- Turns a hand lever's motion into the lift of two hinged plates in a sushi roller. One is needed on each side of the shaft's middle: 400 a year.
- Datum: shaft centre, deck open; y rearward, z up.
- Shaft: 12 mm, with a 4 mm cross hole at 77° above the y axis. The spring pin for it is 24 long.
- Link pins with 5 mm shanks at (19.3, 9.5) and (19.7, -14.3). One link runs on each face.
- A return spring's 4 mm pin at (20, 0).
- Swings 85°, lifting the rear side.
- At the end of the stroke the links push back with 39 N and 73 N, and the spring pulls with 26 N: 1.75 N m in all.
- The counter is 24 below the shaft, with nothing in between.
- Wet; cleaned by brush from below.

All three pins and the shaft fit in one flat plate, so the crank is a plain sector of stainless 304, laser-cut. The shaft bore and pin holes are finished afterwards.

The load is small: 1.75 N m on a 12 mm shaft puts 146 N on each side of the cross pin. The thickness comes from that pin's hole. In 10 mm plate it leaves 3 mm of metal on both sides.

The hub is 24 mm across, the length of the cross pin, so no end stands out to catch rice. The bore is 12.03, which slides over the shaft but leaves little rock.

The corners have a 5.5 mm radius about the link pins, which leaves 3 mm of wall round each hole. The lower corner then passes 24 - 14.3 - 5.5 = 4.2 mm above the counter.

A smooth outline without pockets is easy to brush.

CAD program (FreeCAD, mm):

```python
"""Crank, drawn flat about the shaft's centre: X is the brief's y (rearward), Y its z (up), and Z runs through the thickness."""

import FreeCAD as App
import Part
from FreeCAD import Vector
from math import acos, atan2, cos, degrees, dist, radians, sin, sqrt

THIN = 2.5  # sheet under the hinged plates; here also the fillet radius beside the hub
DECK_Z = 80
PITCH = 22
PLATE_T = 9
FLOOR_Z = -PLATE_T - THIN  # underside of that sheet, from the top of the plates
JOURNAL_D = 5
LEAD_IN = 0.3
PIVOT = (20, 24)
LEAN = 13
CRANK_T = 10
HUB_BORE = 12.03
HUB_R, LOBE_R = 12, 5.5
FRONT_THROW, MIDDLE_THROW = 21.5, 24.3
CROSS_PIN_D = 4
CROSS_PIN_ANGLE = 90 - LEAN  # along the hand lever: at the end of the stroke the holes then lie near the shaft's neutral plane
LINK_L = 51
LUG_PIN = (5, -8)
FRONT_LUG_Y, MIDDLE_LUG_Y = -9, 8
SPRING_PIN_D = 4
HOOK_PIN = (20, 0)


def turned(point, angle, about=(0, 0)):
    """A side view's point, given from `about` and turned by `angle`."""
    c, s = cos(radians(angle)), sin(radians(angle))
    return (about[0] + c * point[0] - s * point[1], about[1] + s * point[0] + c * point[1])


def heading(a, b):
    return degrees(atan2(b[1] - a[1], b[0] - a[0]))


def crank_angle(throw, lug):
    """Where a crank pin stands when its link just reaches the lug of the open deck."""
    span = dist(PIVOT, lug)
    return heading(PIVOT, lug) - degrees(acos((throw**2 + span**2 - LINK_L**2) / (2 * throw * span)))


FRONT_LUG = (FRONT_LUG_Y, DECK_Z + FLOOR_Z)
MIDDLE_LUG = (PITCH + MIDDLE_LUG_Y, DECK_Z + FLOOR_Z)
FRONT_LUG_PIN, MIDDLE_LUG_PIN = turned(LUG_PIN, 0, FRONT_LUG), turned(LUG_PIN, 0, MIDDLE_LUG)
FRONT_ANGLE, MIDDLE_ANGLE = crank_angle(FRONT_THROW, FRONT_LUG_PIN), crank_angle(MIDDLE_THROW, MIDDLE_LUG_PIN)
CRANK_PINS = [turned((FRONT_THROW, 0), FRONT_ANGLE), turned((MIDDLE_THROW, 0), MIDDLE_ANGLE)]


def rims(part, *sizes):
    """The edges of the holes of these diameters."""
    return [
        e for e in part.Edges
        if isinstance(e.Curve, Part.Circle) and e.isClosed() and any(abs(2 * e.Curve.Radius - d) < 0.001 for d in sizes)
    ]


def line(a, b):
    return Part.LineSegment(Vector(*a, 0), Vector(*b, 0)).toShape()


def arc(a, b, c):
    return Part.Arc(Vector(*a, 0), Vector(*b, 0), Vector(*c, 0)).toShape()


def hub_fillet(angle, side):
    """Start, middle and end of the fillet from the hub to the flank on this side of a pin's arm."""
    x, y = sqrt((HUB_R + THIN)**2 - (LOBE_R + THIN)**2), LOBE_R + THIN
    k = HUB_R / (HUB_R + THIN)
    middle = turned((THIN, 0), (180 + heading((0, 0), (x, y)) + 270) / 2, (x, y))
    return [turned((px, side * py), angle) for px, py in ((k * x, k * y), middle, (x, LOBE_R))]


def crank_outline():
    """A plain sector with a pin in each corner."""
    front, middle = CRANK_PINS
    outward = heading(middle, front) - 90  # normal of the flank between the pins

    def on_lobe(pin, angle):
        return turned((LOBE_R, 0), angle, pin)

    f_hub, f_mid, f_flank = hub_fillet(FRONT_ANGLE, 1)
    m_hub, m_mid, m_flank = hub_fillet(MIDDLE_ANGLE, -1)
    m_start, m_end = on_lobe(middle, MIDDLE_ANGLE - 90), on_lobe(middle, outward)
    f_start, f_end = on_lobe(front, outward), on_lobe(front, FRONT_ANGLE + 90)
    back = turned((-HUB_R, 0), (FRONT_ANGLE + MIDDLE_ANGLE) / 2)
    return Part.Face(Part.Wire([
        arc(m_hub, m_mid, m_flank),
        line(m_flank, m_start),
        arc(m_start, on_lobe(middle, (MIDDLE_ANGLE - 90 + outward) / 2), m_end),
        line(m_end, f_start),
        arc(f_start, on_lobe(front, (outward + FRONT_ANGLE + 90) / 2), f_end),
        line(f_end, f_flank),
        arc(f_flank, f_mid, f_hub),
        arc(f_hub, back, m_hub),
    ]))


CRANK_HOLES = [*[(p, JOURNAL_D) for p in CRANK_PINS], (HOOK_PIN, SPRING_PIN_D)]
shape = crank_outline()
holes = CRANK_HOLES

plate = shape.extrude(Vector(0, 0, CRANK_T))
for point, d in (((0, 0), HUB_BORE), *holes):
    plate = plate.cut(Part.makeCylinder(d / 2, CRANK_T + 2, Vector(*point, -1)))
plate = plate.makeChamfer(LEAD_IN, rims(plate, HUB_BORE, *[d for _, d in holes]))

axis = Vector(*turned((1, 0), CROSS_PIN_ANGLE), 0)
plate = plate.cut(Part.makeCylinder(CROSS_PIN_D / 2, 4 * HUB_R, Vector(0, 0, CRANK_T / 2) - axis * (2 * HUB_R), axis))

result = plate
Part.show(result)
```
